Screw heads and a metal plate would press into the wearer's pelvis at the side of a lifting aid's belt, so a cushion is needed there. It is sewn to a flat fabric carrier. With x forward and y up from the hip's flexion axis, in mm, the carrier has a band from x -88 to 30, y 21 to 66, and a curved leg behind the joint down to about (-28, -64). A second leg, without screws, runs on from the band's front end, out to about (84, -28) and down to (62, -46). On the carrier's rear leg, three M3 button heads with 7 mm washers stand 2.2 high at (-71, 12), (-61, -28) and (-36, -55). M5 screw tips end level with the carrier's face at (-76, 58) and (-40, 58). Lumbar and buttock straps are stitched through the cushion to the carrier. It gets wet and muddy; output is 200 a year.

The cushion must keep hard points off the pelvis and survive hosing, so it is closed-cell foam, cut from sheet. At 6 mm it is nearly three times as thick as the screw heads are high. Each head sits in an 8 mm hole, which clears its 7 mm washer, and ends 3.8 mm below the surface before the foam is squeezed. Two 6 mm holes lie over the M5 tips, so that a slightly long screw doesn't push the foam up.

The outline follows the carrier's edge along the band and the rear leg. One row of stitching then holds both, and no bare fabric edge rubs there. With lower corners at (-62, -50) and (-28, -64), the hole at (-36, -55) would leave only 1.3 mm of foam to the lower edge, which tears and takes no stitches. So the pad's corners lie at (-64, -55) and (-30, -69), which leaves 6.7 mm there and 5.6 mm in front of the hole. The carrier's designer is asked to move the carrier's two corners to the same points; otherwise the foam overhangs its lower edge by 5.4 mm, and the stitches miss the fabric. In front the pad ends with the band, at x 30. The space below the band stays open for the hip joint.

All features go straight through, so one flat cut makes the whole pad, and turned over it fits the other side.

The model, in build123d:

```python
"""Hip pad."""

from math import atan2, degrees, radians, tan
from build123d import *

PLATE_SCREWS = [(-76, 58), (-40, 58)]
BELT_SCREWS = [(-71, 12), (-61, -28), (-36, -55)]
HIP_PAD_T = 6
WING_BAND = (21, 66)
# The corners at (-64, -55) and (-30, -69) leave 6.7 of foam below the lowest screw's hole; the carrier needs the same
WING_OUTLINE = [(30, WING_BAND[1], 8), (-88, WING_BAND[1], 10), (-89, 0, 50), (-64, -55, 30), (-30, -69, 5), (-24, -48, 5), (-46, -26, 20), (-46, WING_BAND[0], 14),
                (41, WING_BAND[0], 14), (41, -22, 15), (62, -46, 6), (84, -28, 6), (48, 47, 20)]
HIP_PAD_OUTLINE = WING_OUTLINE[:8] + [(WING_OUTLINE[0][0], WING_BAND[0], 8)]


def corner(before, p, after):
    """How far a path turns left at p, and how much of each leg the radius of p takes."""
    turn = degrees(atan2(after[1] - p[1], after[0] - p[0]) - atan2(p[1] - before[1], p[0] - before[0]))
    turn = (turn + 180) % 360 - 180
    return turn, p[2] * tan(radians(abs(turn) / 2)) if len(p) > 2 else 0


def outline(points):
    """A face through corners (x, y) or (x, y, radius)."""
    stops = []
    for before, p, after in zip(points[-1:] + points[:-1], points, points[1:] + points[:1]):
        turn, leg = corner(before, p, after)
        here = Vector(p[:2])
        way_in, way_out = (here - Vector(before[:2])).normalized(), (Vector(after[:2]) - here).normalized()
        stops.append((here - way_in * leg, way_in, here + way_out * leg, leg))
    edges = []
    for (start, way, end, leg), following in zip(stops, stops[1:] + stops[:1]):
        if leg:
            edges.append(Edge.make_tangent_arc(start, way, end))
        if (following[0] - end).length > 1e-6:
            edges.append(Edge.make_line(end, following[0]))
    face = Face(Wire(edges))
    return face if face.normal_at().Z > 0 else -face


def slab(shape, low, high, mode=Mode.ADD):
    """Extrudes a flat shape between two heights."""
    extrude(shape.moved(Pos(0, 0, low)), amount=high - low, dir=(0, 0, 1), mode=mode)


def bore(at, along, d, depth, point=0):
    """A hole from a point along a direction; point: the drill's angle, where the hole is blind."""
    start = Plane(origin=at, z_dir=along)
    add(Solid.make_cylinder(d / 2, depth, start), mode=Mode.SUBTRACT)
    if point:
        add(Solid.make_cone(d / 2, 0, d / 2 / tan(radians(point / 2)), start.offset(depth)), mode=Mode.SUBTRACT)


points = HIP_PAD_OUTLINE
holes = [(*p, 8) for p in BELT_SCREWS] + [(*p, 6) for p in PLATE_SCREWS]
thickness = HIP_PAD_T

with BuildPart() as sheet:
    slab(outline(points), 0, thickness)
    for x, y, d in holes:
        bore((x, y, 0), (0, 0, 1), d, thickness)

result = sheet.part
```
